- Holds the lower end of a vertical ball screw that lifts a patient.
- Datum: the screw's axis, and the level of two 8 mm dowels.
- Mounting face: flat steel, 32 mm ahead of the axis. The dowels stand out 10 mm at ±10; M6 threads lie at ±29, 10 below and 2 above dowel level. Screws go in from behind.
- Bearings: two angular contact, 15 × 32 × 9, stacked, their upper face 8 above dowel level. A cap with four M4 at ±16 by ±16 clamps them from above. A locknut 25 mm across sits directly beneath.
- Encoder head: 10 mm high, hung below on two M3 at ±10, 25 ahead of the axis. The ring it reads lies 27 below dowel level, with a 1 mm gap.
- Load: 1,470 N down held, 4,000 N peak, at up to 1,500 rpm.
- Yearly need: 100, one per lift.

The patient's weight comes down through the bearings and must reach the steel ahead of them without slipping. I mill the block from 6061, 56 × 76 × 23.4 mm, with the bearing seat bored 32 mm wide and 17.4 deep. A 6 mm lip below carries the thrust, and its 27 mm bore lets the locknut sit mostly inside. The seat is shallower than the two bearings are high, so that the cap clamps them before it meets the block: each ring of a bearing made for paired mounting may be 0.25 mm narrower than its nominal 9, and a seat of the full 18 would leave up to 0.5 mm free under the cap. At 17.4 the rings stand 0.1 to 0.6 mm proud.

Two blind dowel holes, 11 mm deep, take the downward force. The load acts 32 mm out from the face, so it also tips the block: 1,470 N × 32 mm = 47 N m, which pulls the upper two M6 screws with about 1.2 kN each, and 3.2 kN at peak. They run through the full depth of the block, outside the bearing seat, where a long key reaches them.

The height follows from the neighbours: top 7.4 above the dowels, 0.6 under the bearings' nominal upper face, encoder seat 16 below.

The model, in CadQuery:

```python
"""Low block. The screw's axis is x = y = 0, and the steel lies toward -x; z = 0 is the underside, 16 below dowel level."""

import cadquery as cq

PITCH = {3: 0.5, 4: 0.7, 5: 0.8, 6: 1, 8: 1.25, 10: 1.5}
CLEARANCE = {3: 3.4, 4: 4.5, 5: 5.5, 6: 6.6, 8: 9, 10: 11}
LEAD_IN = 0.5


def grid(us, vs):
    return [(u, v) for u in us for v in vs]


def both(size):
    return (-size, size)


TIE_X = 159
TIE_T = 11
TIE_FACE = TIE_X + TIE_T
SCREW_X = 202
BLOCK_L = 56
LOW_BLOCK_W = 76
LOW_BLOCK_H = 23.4
LOW_BLOCK_BOLTS = grid(both(29), (6, 18))
BLOCK_DOWELS = grid(both(10), (16,))
CAP_BOLTS = grid(both(16), both(16))
SCREW_READER_X = 177
SCREW_READER_BOLT = 10
SCREW_READER_BOLTS = grid((SCREW_READER_X - SCREW_X,), both(SCREW_READER_BOLT))


def blind(body, x, points, d, depth):
    """A hole that ends in the drill's point."""
    for y, z in points:
        drill = (
            cq.Workplane("XY", origin=(x, y, z))
            .polyline([(0, 0), (0, d / 2), (depth, d / 2), (depth + 0.3 * d, 0)])
            .close()
            .revolve(360, (0, 0, 0), (1, 0, 0))
        )
        body = body.cut(drill)
    return body


def tap(body, plane, points, thread, depth):
    """A blind tapped hole: the thread, and three pitches of tap drill under it."""
    face = cq.Workplane(plane)
    body = body.copyWorkplane(face).pushPoints(points).hole(thread, depth)
    return (
        body.copyWorkplane(face)
        .pushPoints(points)
        .hole(thread - PITCH[thread], depth + 3 * PITCH[thread])
    )


CENTRE = [(0, 0)]
xs = (TIE_FACE - SCREW_X, TIE_FACE + BLOCK_L - SCREW_X)
top = cq.Plane(origin=(0, 0, LOW_BLOCK_H), xDir=(1, 0, 0), normal=(0, 0, 1))
underside = cq.Plane(origin=(0, 0, 0), xDir=(1, 0, 0), normal=(0, 0, -1))

housing = (
    cq.Workplane("XY")
    .center(sum(xs) / 2, 0)
    .rect(BLOCK_L, LOW_BLOCK_W)
    .extrude(LOW_BLOCK_H)
    .edges("|Z")
    .fillet(2)
)

# two 7002 bearings, which stand 0.1 to 0.6 proud for the cap to clamp
housing = (
    housing.copyWorkplane(cq.Workplane(top))
    .pushPoints(CENTRE)
    .cboreHole(27, 32, 17.4)
    .faces(">Z")
    .edges(cq.selectors.RadiusNthSelector(-1))
    .chamfer(LEAD_IN)
)

housing = (
    housing.copyWorkplane(cq.Workplane("YZ", origin=(xs[1], 0, 0)))
    .pushPoints(LOW_BLOCK_BOLTS)
    .hole(CLEARANCE[6])
)
housing = blind(housing, xs[0], BLOCK_DOWELS, 8, 11)  # the dowels take the patient's weight
housing = tap(housing, top, CAP_BOLTS, 4, 10)
housing = tap(housing, underside, SCREW_READER_BOLTS, 3, 6.5)

result = housing
```
